Above the door of our bathroom cabinet a rail has to close the gap under the top and keep the two front posts the right distance apart.

Heights are from the floor. The posts' inner edges are 320 mm apart. The underside of the top is at 1555, and the shut door's upper edge is at 1499 and wants a 3 mm gap. The door is 15 mm thick, and the rail's back should be level with the door's back. In each post a 6 mm bolt stands out at 1520, with its 6.5 mm head 34 mm from the post, and a 6 mm dowel at 1544 reaches out 21 mm. Both lie 7.5 mm ahead of that back plane.

It carries no load beyond holding the posts. The air is damp. The buyer tightens it with a screwdriver from inside. 2,000 a year.

Top and door leave 1555 - 1499 - 3 = 53 mm for the height, and the posts set the length at 320 mm. I make it a planed pine strip with the grain along its length, so damp air does not push the posts apart.

It is 15 mm thick, like the door, so their faces line up. That also suits a cam housing, whose 12 mm bore in the back leaves 3 mm at the front and shows nothing outside. One cam at each end draws the post in, and the dowel 24 mm above it stops the rail from turning. The cam bore keeps 10.5 mm of wood to the lower edge.

Only the front outline is rounded, by 2 mm. The back edges stay square.

The model, in FreeCAD:

```python
"""Top rail, lying on its front: y = 0 is its lower edge, 1502 mm above the floor, and z = 0 is its back."""

import FreeCAD as App
import Part
from FreeCAD import Vector

T = 15
EASE = 2
OPENING = 320
RAIL_H = 53
HALF = OPENING / 2
AXIS = T / 2  # below the bored face
CAM_D, CAM_DEPTH, CAM_SET = 15, 12, 34
BOLT_HOLE = 7
DOWEL_D, DOWEL_L, SEAT = 6, 30, 9
RAIL_CAM, RAIL_DOWEL = 18, 42
BOTH = (-1, 1)


def bore_joints(board):
    """Cam bores in the face, and holes for bolts and dowels in the edge."""
    bores = []
    for s in BOTH:
        inward = Vector(-s, 0, 0)
        cam = Part.makeCylinder(CAM_D / 2, CAM_DEPTH, Vector(s * (HALF - CAM_SET), RAIL_CAM, 0), Vector(0, 0, -1))
        bolt = Part.makeCylinder(BOLT_HOLE / 2, CAM_SET, Vector(s * HALF, RAIL_CAM, -AXIS), inward)
        dowel = Part.makeCylinder(DOWEL_D / 2, DOWEL_L - SEAT + 1, Vector(s * HALF, RAIL_DOWEL, -AXIS), inward)
        bores += [cam, bolt, dowel]
    for bore in bores:
        board = board.cut(bore)
    return board


def ease(board):
    """Rounds the outline of the far face."""
    edges = [e for e in board.Edges if all(abs(v.Z + T) < 1e-6 for v in e.Vertexes)]
    return board.makeFillet(EASE, edges)


rail = Part.makeBox(OPENING, RAIL_H, T, Vector(-HALF, 0, -T))
rail = ease(rail)
rail = bore_joints(rail)

result = rail
Part.show(result)
```
